- Stiffens the shin of a small walking robot against sideways bending.
- The shin is a PA12 blade, 10 mm thick. Measured from the knee axis, it tapers from 25 mm wide at 10 mm to 15 mm wide at 160 mm. Its edges are rounded by 1.3 mm.
- The flat of its faces runs from 15 to 162 mm; a sloped head and a fork lie beyond.
- One piece goes on each face. It must end flush, and the blade can be recessed by up to 0.6 mm.
- Alone, the blade gives 1.3 N/mm at the foot. At least 5 N/mm is wanted.
- The shop can't lay up fibre.
- Dry indoor use, in view; 80 pieces a year.

Material far from the blade's middle does most against bending, so a thin, stiff sheet on each face beats a thicker blade. Aluminium 6061 is some forty times as stiff as PA12. At 0.5 mm thick it fits the permitted recess, and the pair should bring the shin to about 8 N/mm, an estimate to be tested.

The skin covers nearly all of the flat, from 15.5 to 158 mm. It follows the taper, from 21.4 mm wide to 12 mm, and stays 1.6 mm inside the blade's outline, clear of the rounded edges. Its corners have a 1 mm radius.

It is cut from sheet by laser and needs no bend. The outer face is painted; the inner one stays bare for the adhesive. The shape is symmetrical, so the same piece serves both faces.

The part in build123d (millimetres):

```python
"""Shin skin."""

import math
from build123d import *

HUB_D = 25
SHIN_W = 15
HEAD_STRAIGHT = 10
SKIN_T = 0.5
SKIN_FROM = 15.5
SKIN_TO = 158
SKIN_INSET = 1.6
SKIN_R = 1
FORK_FROM = 162
TAPER_TO = FORK_FROM - 2


def polar(r, angle, about=(0, 0)):
    return about[0] + r * math.cos(math.radians(angle)), about[1] + r * math.sin(math.radians(angle))


def hull(circles):
    """The outline that a band takes round circles (x, y, r), given anticlockwise."""
    with BuildSketch() as sketch:
        make_face(loop_wire(circles, 0).edges())
    return sketch.sketch


def runs(wheels):
    """The heading of the band's straight run from each circle, here called a wheel."""
    out = []
    for (x0, y0, r0), (x1, y1, r1) in zip(wheels, wheels[1:] + wheels[:1]):
        out.append(math.degrees(math.atan2(y1 - y0, x1 - x0) - math.asin((r1 - r0) / math.hypot(x1 - x0, y1 - y0))))
    return out


def wraps(wheels):
    """For each wheel: the heading at which the band arrives, and the angle that it turns through."""
    ways = runs(wheels)
    return [(a, (b - a) % 360 if w[2] > 0 else -((a - b) % 360)) for w, a, b in zip(wheels, ways[-1:] + ways[:-1], ways)]


def on_wheel(wheel, heading, out=0.0):
    return polar(wheel[2] + out, heading - 90, wheel[:2])


def loop_wire(wheels, out):
    arcs = [Edge.make_three_point_arc(*(on_wheel(w, a + turn * f, out) for f in (0, 0.5, 1))) for w, (a, turn) in zip(wheels, wraps(wheels))]
    return Wire([e for a, b in zip(arcs, arcs[1:] + arcs[:1]) for e in (a, Edge.make_line(a @ 1, b @ 0))])


def skin_corners(more=0):
    """The circles that round a skin's four corners, anticlockwise."""
    taper = (HUB_D - SHIN_W) / 2 / (TAPER_TO - HEAD_STRAIGHT)
    ends = [(x, HUB_D / 2 - (x - HEAD_STRAIGHT) * taper - SKIN_INSET - SKIN_R) for x in (SKIN_FROM + SKIN_R, SKIN_TO - SKIN_R)]
    return [(x, side * y, SKIN_R + more) for side in (-1, 1) for x, y in ends[::-side]]


with BuildPart() as skin:
    extrude(hull(skin_corners()), amount=SKIN_T, dir=(0, 0, 1))

result = skin.part
```
